In a seam welder, 6.7 kA must pass from a copper bus block down into the brass upper arm, half of the time; the piece that joins them is needed 60 times a year. It sits between the arm's flat back, 32 mm before the cabinet's wall, and an insulating plate whose face is 8 mm before that wall; the arm is 66 mm high, 38 mm of it flat, centred 1062 mm above ground, and ends 235 mm from the wall's left edge, where four M12 bolts at 155 and 215 mm, 16 mm above and below the centre, clamp arm, joining piece and plate to the wall. The bus block rests on top with its underside at 1102 mm, from 140 to 235 mm, and is held by two M10 x 60 bolts at 175 and 200 mm, 20 mm before the wall, through 40 mm of copper and a 2 mm washer.

This is a conductor that also fills the gap behind the arm, so a solid block suits it: 95 x 24 x 73 mm of ETP copper, with all contact faces milled flat. The 24 mm are the space between arm and insulating plate.

It is as long as the bus block above and covers the arm's full 66 mm of height. The top joint has 95 x 24 mm less two bolt holes, about 2090 mm2, so 6700 A make 3.2 A/mm2. The joint with the arm is about half as large again, which helps where copper meets brass. Across the upper pair of M12 holes and the ends of the two threaded holes about 1520 mm2 are left, or 4.4 A/mm2 at most.

The M10 threads go down from the top, between the M12 holes; in line with them they would break in. They are 21 mm deep, so the bolts hold by 18 mm, as copper is soft. The M12 bolts pass through 13.5 mm holes and press the arm's joint together.

The model, in CadQuery:

```python
"""Upper link. Lies behind the upper arm, and carries the current down to it.

Zero is on the wall's face at its left edge, level with the arm's centre, 1062 mm above ground; y points into the cabinet.
"""

import math
import cadquery as cq

PITCH = {3: 0.5, 4: 0.7, 5: 0.8, 6: 1, 8: 1.25, 10: 1.5, 12: 1.75}
CLEARANCE = {3: 3.4, 4: 4.5, 5: 5.5, 6: 6.6, 8: 9, 10: 11, 12: 13.5}
LANE = 65
UPPER_Z = 1062
UPPER_FLAT = 33
UPPER_X = (-885, 235)
ARM_ROWS = (-16, 16)
ROOT_BOLTS = [(x, v) for x in (26, 155, 215) for v in ARM_ROWS]
ROOT_PLATE = 8
BUS_X = (140, UPPER_X[1])
UPPER_BUS_Z = (1102, 1142)
UPPER_LINK_BOLTS = [(x, (UPPER_FLAT - LANE - ROOT_PLATE) / 2) for x in (175, 200)]


def tap(m, depth, run_out=3, point=140):
    """Blind threads, with the core hole some pitches deeper."""
    core = round(m - PITCH[m], 1)
    end = depth + run_out * PITCH[m]
    tip = core * round(0.5 / math.tan(math.radians(point / 2)), 3)
    return (
        cq.Workplane("XZ")
        .polyline([(0, 0), (m / 2, 0), (m / 2, -depth), (core / 2, -depth), (core / 2, -end), (0, -end - tip)])
        .close()
        .revolve(360, (0, 0), (0, 1))
    )


top = UPPER_BUS_Z[0] - UPPER_Z
result = (
    cq.Workplane("XY", origin=(BUS_X[0], UPPER_FLAT - LANE, -UPPER_FLAT))
    .box(BUS_X[1] - BUS_X[0], LANE - UPPER_FLAT - ROOT_PLATE, top + UPPER_FLAT, centered=False)
)
result = (
    result.copyWorkplane(cq.Workplane("XZ", origin=(0, -ROOT_PLATE, 0)))
    .pushPoints(ROOT_BOLTS[2:])
    .circle(CLEARANCE[12] / 2)
    .cutBlind(LANE)
)
for x, y in UPPER_LINK_BOLTS:
    result = result.cut(tap(10, 21).translate((x, y, top)))
```
